The shaft of a magnetically levitated vacuum pump carries a 101 mm stack of rings, pushed up against a shoulder. This part clamps the stack from below, while the rings are ground on the shaft and for the pump's life.

- Datum: lower face of the lowest ring, which is 20 mm inside and 24.6 mm outside
- Shaft thread M20 x 1, running from 2.5 mm above the datum, inside the lowest ring, to 5 mm below it
- A fixed ledge with a 21 mm bore lies 5.5 mm below the datum; the shaft can drop 0.2 mm
- The finished shaft is lowered through a fixed column, whose narrowest bore is 25 mm
- An inductive position sensor begins 1 mm above the datum and must not be disturbed
- Speed 50,000 rpm
- Tightened with a spanner, then secured with thread locker
- Dry nitrogen in vacuum, 120 °C bakeout
- Yearly need: 1,200

The shaft goes in through a 25 mm bore, so I make the nut no wider than the rings it clamps. At 24.6 mm it passes with 0.2 mm all round.

That rules out a hexagon. One that fits a 24.6 mm circle is 21.3 mm across flats and leaves 0.65 mm of wall over an M20 thread. Two flats 23 mm apart leave 1.5 mm and still take a spanner.

The height is 4.5 mm, or four and a half turns of the 1 mm pitch. It ends 1 mm above the fixed ledge, and still clears it by 0.8 mm when the shaft drops.

I turn it from 304L and mill the flats. This steel is barely magnetic, so it adds little to what the sensor just above it reads. Spinning stresses the rim by about 7,900 × (0.0123 × 5,236)² = 33 MPa, which is low for it.

The model, in OpenSCAD:

```openscad
// Shaft nut, with its lower face at z = 0. Its top, at z = SHAFT_NUT_H, lies on the datum.

$fn = 96;

SEAT_D = 20;
TARGET_D = 24.6;
SHAFT_NUT_H = 4.5;
SHAFT_NUT_AF = 23;

module ring(bore, d) {
    difference() {
        circle(d = d);
        circle(d = bore);
    }
}

// M20 x 1
linear_extrude(SHAFT_NUT_H)
    intersection() {
        ring(SEAT_D, TARGET_D);
        square([2 * TARGET_D, SHAFT_NUT_AF], center = true);
    }
```
